Please design the wire for the inner layer of a woven, airless rover tire.

The carcass is a ring of round section: section radius 113 mm, its centre 291 mm from the axle. Each layer has 200 strands from rim to rim, at 45° to the meridian on the crown. Yours pass over five strands of the opposite layer, then under five.

At each rim the strands go down a gap about 4.5 mm wide to a ring with 100 notches, each 7.3 mm wide. There they must hook in, with the middle of each hook's bend 190.5 mm from the axle. Two flat faces 1.5 mm apart clamp both layers; the nearer one lies 1.5 mm from the tire's middle plane. The gap lies 194.5 to 199 mm from the axle at its foot, and about 203.5 to 208 mm at its mouth, 67 mm from the middle plane, where its walls flare to 45°.

The tire should sink 30 to 60 mm under 300 N and spring back after 70 mm. It passes 125 N m. The bin is dry and dusty, storage may be damp. Two vehicles a year use 800 strands each in this layer.

The wire must bend far and come back, so it is spring steel, 1.1 mm thick. Whether that gives the wanted sink is to be tested on a finished tire.

One length makes four passes from rim to rim. That leaves 50 lengths in a tire's layer instead of 200, and far fewer cut ends. Where it turns back, the bend has a 3.0 mm radius to the wire's middle, so the loop is 7.1 mm wide and drops into the 7.3 mm notch. Two layers make 2.2 mm, more than the 1.5 mm gap, so the faces grip them.

Cut off straight, 190.5 mm from the axle, the two ends of each length would not hook in. So each goes on for 80° round the same 3.0 mm bend, toward the notch's middle, which takes 4.2 mm more wire. The next length's end fills the other half of the notch.

Each pass has 14 crimps of 5.5 mm radius, where the wire changes from over to under. They keep the crossings from sliding. A wire bender makes crimps and loops from a program, without a die. Zinc plating guards against rust, and baking afterwards drives out hydrogen, which would make hard wire brittle.

The part in FreeCAD (millimetres):

```python
"""Inner mesh wire."""

import FreeCAD as App
import Part
from FreeCAD import Vector
from math import asin, ceil, cos, radians, degrees, sin, sqrt, tan

TIRE_CENTRE_R = 291  # middle of the carcass's round section
TIRE_SECTION_R = 113  # to the middle of the wires at their crimps
WIRES, WIRE_D = 200, 1.1
PASSES = 4  # one length of wire goes from rim to rim so many times
WIRE_ANGLE = 45  # to the meridian, on the crown
FLOAT = 5
CRIMPS = 7  # from the crown to each rim
BEAD_ROW = 38  # rows of crossings from the crown to where the wires turn down the rim's wall
CRIMP_R = 5.5
ROW_TURN = 180 / WIRES  # round the axle, from one row of crossings to the next
RIM_T = 1.5
RIM_FLOOR_R = 193
RIM_WALL_R = 202
BEAD_RING_T = 1.5  # thinner than the two layers of wire, so that the rim's screws clamp them
BEAD_R = 190.5
HOOK_TURN = 80  # each cut end goes on so far round the loops' bend; two ends share a notch
FLARE_PLAY = 0.5  # from the mesh to each spun flare
RIM_FACE = 2 * RIM_T + BEAD_RING_T
X = Vector(1, 0, 0)
Y = Vector(0, 1, 0)
Z = Vector(0, 0, 1)


def turn(point, axis, angle):
    return App.Rotation(axis, angle).multVec(point)


def row_angle(row, steps=30):
    """Degrees of the section from the crown to a row of crossings: the mesh closes like a pantograph toward the rim."""
    spread = sin(radians(WIRE_ANGLE)) / (TIRE_CENTRE_R + TIRE_SECTION_R)
    step, angle = row * ROW_TURN / spread / TIRE_SECTION_R / steps, 0
    for _ in range(steps):
        angle += step * cos(asin(spread * (TIRE_CENTRE_R + TIRE_SECTION_R * cos(radians(angle + step / 2)))))
    return angle


def in_section(row, height=0):
    """Where a row lies in the plane xz, height above the middle of the crimps."""
    return X * TIRE_CENTRE_R + turn(X * (TIRE_SECTION_R + height), Y, -row_angle(row))


def on_carcass(row, height=0):
    return turn(in_section(row, height), Z, row * ROW_TURN)


def crimp_rows(layer):
    """Where a wire changes from over to under or back. In the rims, layer 0 lies outside and layer 1 inside."""
    return [FLOAT // 2 + FLOAT * k + (CRIMPS - k + layer) % 2 for k in range(CRIMPS)]


def flare_z(r, depth):
    """Height at radius r of the 45 degree flare that lies depth outside the outer wires."""
    last = in_section(crimp_rows(0)[-1])
    return last.z + r - last.x + sqrt(2) * depth


def wire_pass(layer):
    """The corners of a wire from heel to heel: it is woven over the carcass, and goes down between the walls of rim and clamp ring."""
    off_wall = RIM_T + FLARE_PLAY + (layer + 0.5) * WIRE_D
    knee = Vector(RIM_WALL_R + off_wall, 0, flare_z(RIM_WALL_R + off_wall, -layer * WIRE_D))
    heel = Vector(RIM_FLOOR_R + off_wall, 0, RIM_FACE / 2 + (0.5 - layer) * WIRE_D)
    half = [*map(on_carcass, crimp_rows(layer)), *(turn(p, Z, BEAD_ROW * ROW_TURN) for p in (knee, heel))]
    hand = 1 - 2 * layer
    return [Vector(p.x, side * hand * p.y, side * p.z) for side in (-1, 1) for p in half[::side]]


def wire_path(layer):
    """A wire's whole way, to and fro over the tire. From each heel it heads for the axle, and turns back under the rim's floor."""
    def tip(heel):
        return Vector(heel.x, heel.y, 0).normalize() * BEAD_R + Z * heel.z

    def hook(heel, side):
        """A cut end's corners from its tip on, toward the middle of the notch on that side."""
        start = tip(heel)
        middle = start + Z.cross(start) * (side * tan(radians(ROW_TURN)))
        return [middle + turn(start - middle, Z, -side * HOOK_TURN * k / 3) for k in range(4)]
    points = []
    for k in range(PASSES):
        points += [turn(p, Z, (2 * k + 1) * ROW_TURN) for p in wire_pass(layer)[::-1 if k % 2 else 1]]
        points.append(Z * points[-1].z)
    return [*hook(points[0], -1)[::-1], *points[:-1], *hook(points[-2], 1)]


def wire_bend_r(angle):
    return CRIMP_R if angle < 90 else BEAD_R * tan(radians(ROW_TURN))


def wire_bend(before, corner, after):
    """A crimp stays one corner; a sharper bend follows its radius."""
    come, go = (corner - before).normalize(), (after - corner).normalize()
    angle = degrees(come.getAngle(go))
    if angle < 30:
        return [corner]
    r, chords = wire_bend_r(angle), ceil(angle / 30)
    start = corner - come * (r * tan(radians(angle / 2)))
    centre = corner + (go - come).normalize() * (r / cos(radians(angle / 2)))
    return [centre + turn(start - centre, come.cross(go), angle * k / chords) for k in range(chords + 1)]


layer = 1

path = wire_path(layer)
points = [path[0], *(p for corners in zip(path, path[1:], path[2:]) for p in wire_bend(*corners)), path[-1]]
spine = Part.makePolygon(points)
profile = Part.Wire([Part.Circle(points[0], points[1] - points[0], WIRE_D / 2).toShape()])
result = spine.makePipeShell([profile], True, False, 1)  # solid, not Frenet, mitred corners

Part.show(result)
```
